Three toggle valves lock the axes of a hand-guided measuring machine, and the operator works them at the front of a cast leg. This part carries them and closes the leg. The leg's front is 124 mm wide and milled flat for 107 mm down from its top edge; its opening is 74 mm wide and reaches from 26 to 85 mm below that edge. Each valve has a body 18 wide, 26 high and 22 deep, and a threaded bush 10 mm in diameter and 9 mm long with a 5 mm nut. A finger pushes with about 20 N. It is in plain sight and gets touched all day; 300 are needed a year.

The valves' bushes set the thickness: 9 mm less a 5 mm nut leaves 4 mm, and a 2 mm sheet fits with thread to spare. It is laser cut from 5052-H32 and painted white.

At a pitch of 25.4 mm the three bodies span 69 mm, inside the 74 mm opening, with 7 mm between neighbours. Their 10.3 mm holes lie 68 mm below the leg's top edge, so the bodies sit between 55 and 81 mm, within the opening's height.

The panel measures 112 x 100 mm. This covers the opening with 19 mm to spare on each side and leaves a border of leg, 6 mm at the sides and 4 mm at the top. Four M4 screws, 88 x 74 mm apart, hold it outside the opening. The corners have a radius of 12 mm, as hands pass them often.

CAD program (build123d, mm):

```python
"""Switch panel, about the middle of its back face, which lies 54 mm below the leg's top edge; y points up, and z out of the leg.
PANEL_Z and SWITCH_Z are heights on the leg, whose top edge is at 433."""

import math
from dataclasses import dataclass
from build123d import *

Y = Vector(0, 1, 0)
Z = Vector(0, 0, 1)
SIDES = (-1, 1)
PLATE = 2
PANEL_Y = -38.5
LEG_WALL = 8
PANEL, PANEL_Z, PANEL_R, PANEL_SCREWS = (112, 100), 379, 12, (44, 37)
SWITCH_PITCH = 25.4
SWITCH_Z = 365
SWITCH_D = 10
COARSE = {3: 0.5, 4: 0.7, 5: 0.8, 6: 1, 8: 1.25, 10: 1.5, 12: 1.75}
CLEAR = {3: 3.4, 4: 4.5, 5: 5.5, 6: 6.6, 8: 9, 10: 11}


@dataclass
class Hole:
    """A drilled hole, from its mouth along a direction; a well is a counterbore or spot face that ends at the mouth."""
    at: Vector
    along: Vector
    d: float
    depth: float
    tap: float = 0
    pitch: float = 0
    tap_depth: float = 0
    sink: float = 0
    ream: bool = False
    well: tuple = ()


def tapped(size, depth, along, points, pitch=None, through=False, **more):
    pitch = pitch or COARSE[size]
    thread = depth + 2 * pitch if through else depth
    drill = round(round((size - pitch) * 10 + 0.01) / 10, 1)
    return [Hole(Vector(p), along, drill, round(thread + 3 * pitch, 1), size, pitch, thread, **more) for p in points]


def outline(on, points, radius=0):
    """A polygon on a plane; a third number at a corner is its own radius."""
    radii = [p[2] if len(p) > 2 else radius for p in points]
    with BuildSketch(on) as sketch:
        Polygon(*[p[:2] for p in points], align=None)
        for r in set(radii) - {0}:
            fillet([sketch.vertices().sort_by_distance((*p[:2], 0))[0] for p, own in zip(points, radii) if own == r], r)
    return sketch.sketch


def corners(u, v):
    return [(u[0], v[0]), (u[1], v[0]), (u[1], v[1]), (u[0], v[1])]


def about(half, middle=0):
    return middle - half, middle + half


def disc(on, d):
    with BuildSketch(on) as sketch:
        Circle(d / 2)
    return sketch.sketch


def rod(at, along, d, length, mode=Mode.ADD, taper=0):
    if taper:
        turn([(0, 0), (d / 2, 0), (d / 2 - length * math.tan(math.radians(taper)), length), (0, length)], mode, Plane(at, z_dir=along))
    else:
        extrude(disc(Plane(at, z_dir=along), d), length, mode=mode)


def turn(profile, mode=Mode.ADD, on=Plane.XY):
    """Revolves (radius, height) points about the normal of a plane."""
    revolve(outline(Plane(on.origin, x_dir=on.x_dir, z_dir=-on.y_dir), profile), Axis(on.origin, on.z_dir), mode=mode)


@dataclass
class Blank:
    """A flat plate: its outline, round holes (x, y, d), and windows as further outlines."""
    thickness: float
    edge: list
    holes: list
    windows: tuple = ()


def rounded(points, radius):
    return [(*p, radius) for p in points]


def plate(blank):
    extrude(outline(Plane.XY, blank.edge), blank.thickness, dir=Z)
    for x, y, d in blank.holes:
        rod((x, y, 0), Z, d, blank.thickness, Mode.SUBTRACT)
    for window in blank.windows:
        extrude(outline(Plane.XY, window), blank.thickness, dir=Z, mode=Mode.SUBTRACT)


PANEL_HOLES = tapped(4, LEG_WALL, Y, [(i * PANEL_SCREWS[0], PANEL_Y, PANEL_Z + j * PANEL_SCREWS[1]) for i in SIDES for j in SIDES], through=True)
SWITCHES_X = [i * SWITCH_PITCH for i in (-1, 0, 1)]
SWITCH_PANEL = Blank(PLATE, rounded(corners(about(PANEL[0] / 2), about(PANEL[1] / 2)), PANEL_R),
                     [*[(h.at.X, h.at.Z - PANEL_Z, CLEAR[4]) for h in PANEL_HOLES], *[(x, SWITCH_Z - PANEL_Z, SWITCH_D + 0.3) for x in SWITCHES_X]])

with BuildPart() as panel:
    plate(SWITCH_PANEL)

result = panel.part
```
